- Closes the electronics bay at the tail of a drain robot and carries the tether's panel plug. 200 needed yearly.
- Datum: the middle of the bay's mouth, in the tail's flat end face.
- Bay: an upright slot 16.5 mm wide with end centres 6.5 mm above and below the datum, and a 0.4 mm lead-in.
- Tail face: 20 mm wide, from 21.5 mm above to 16.5 mm below. It has M2 threads 8.1 mm to each side, at 19.6 mm above and 14.6 mm below.
- Panel plug: M8 thread on the datum axis, with a 12 mm hexagon flange and face O-ring on the inside and a nut outside. It must not turn when the cable is screwed on.
- 2 m of sewage outside; up to 0.4 bar of air inside.
- A stuck robot is hauled back with 150 N by a tow eye on the tail, not by the plug.
- Opened for service with hand tools.

Air at 0.4 bar on the bay's 428 mm² pushes with only 17 N, so sealing and the panel plug shape this part. It is milled from 6061 and painted on the plate's outer face and edges only: a coat of 0.05 mm would fill the play of the spigot and of the plug's hexagon.

A 3 mm plate covers the tail face and takes four M2 screws. Behind it, a 4 mm spigot follows the bay's outline with 0.05 mm of play per side. A groove 2 mm wide holds an O-ring of 1.5 mm cord in a gland 1.15 mm deep, so the seal is squeezed radially and does not depend on the small screws.

The spigot is hollowed to a slot 12.1 mm wide. That grips the flats of the 12 mm hexagon, so the plug cannot turn and no second spanner is needed inside. The wall left under the groove is 1.05 mm. The plug passes through an 8.2 mm hole.

The part in CadQuery (millimetres):

```python
"""Tail cap. Carries the tether's plug, and with it the board. X runs forward from the face that lies on the tail, and Z up; the middle of the bay's mouth is at z = -9.5."""

import math
import cadquery as cq

BEAM = 20
LEAD_IN = 0.4
FLANGE = 3
FLANGE_EDGE = 1.9
SPIGOT, SPIGOT_PLAY = 4, 0.05
SPIGOT_GROOVE = 2
SPIGOT_GROOVE_AT = 1
SPIGOT_GLAND = 1.15
BOSS_D = 24


class Oval:
    def __init__(self, top, span, upper_d, lower_d):
        self.top = top  # height of the upper centre
        self.span = span  # down to the lower one
        self.upper_d = upper_d
        self.lower_d = lower_d


TAIL_TOP = BOSS_D / 2
BELLY = -26
BAY = Oval(-3, 13, 16.5, 16.5)
BAY_MIDDLE = BAY.top - BAY.span / 2
PANEL_AF = 12
PANEL_HOLE, PANEL_PLAY = 8.2, 0.1  # the cap's hollow holds the plug's hexagon against turning
CLEARANCE = {1.6: 1.8, 2: 2.2, 2.5: 2.9, 3: 3.4, 4: 4.5}
FLANGE_Y = (FLANGE_EDGE - BEAM / 2, BEAM / 2 - FLANGE_EDGE)
CAP_SCREWS = [(y, z) for y in FLANGE_Y for z in (BELLY + FLANGE_EDGE, TAIL_TOP - FLANGE_EDGE)]


def oval(size, inset=0.0, at=0.0):
    """Two arcs, one over the other, and their tangents."""
    upper, lower, bottom = size.upper_d / 2 - inset, size.lower_d / 2 - inset, size.top - size.span
    lean = math.asin((upper - lower) / size.span)
    (x0, y0), (x1, y1) = ((r * math.cos(lean), centre - r * math.sin(lean)) for r, centre in ((upper, size.top), (lower, bottom)))
    return (
        cq.Workplane("YZ", origin=(at, 0, 0))
        .moveTo(x0, y0)
        .threePointArc((0, size.top + upper), (-x0, y0))
        .lineTo(-x1, y1)
        .threePointArc((0, bottom - lower), (x1, y1))
        .close()
    )


def oval_spigot(size):
    """What closes a pocket of that outline, with the groove for its O-ring."""
    groove = (
        oval(size, at=SPIGOT_GROOVE_AT).extrude(SPIGOT_GROOVE)
        .cut(oval(size, SPIGOT_GLAND, at=SPIGOT_GROOVE_AT).extrude(SPIGOT_GROOVE))
    )
    return oval(size, SPIGOT_PLAY).extrude(SPIGOT).faces(">X").edges().chamfer(LEAD_IN).cut(groove)


CAP_HOLLOW = (BAY.upper_d - PANEL_AF - PANEL_PLAY) / 2  # inside the bay's outline

cap = (
    cq.Workplane("YZ")
    .moveTo(0, (TAIL_TOP + BELLY) / 2)
    .rect(BEAM, TAIL_TOP - BELLY)
    .pushPoints(CAP_SCREWS)
    .circle(CLEARANCE[2] / 2)
    .moveTo(0, BAY_MIDDLE)
    .circle(PANEL_HOLE / 2)
    .extrude(-FLANGE)
    .union(oval_spigot(BAY))
    .cut(oval(BAY, CAP_HOLLOW).extrude(SPIGOT))
)

result = cap
```
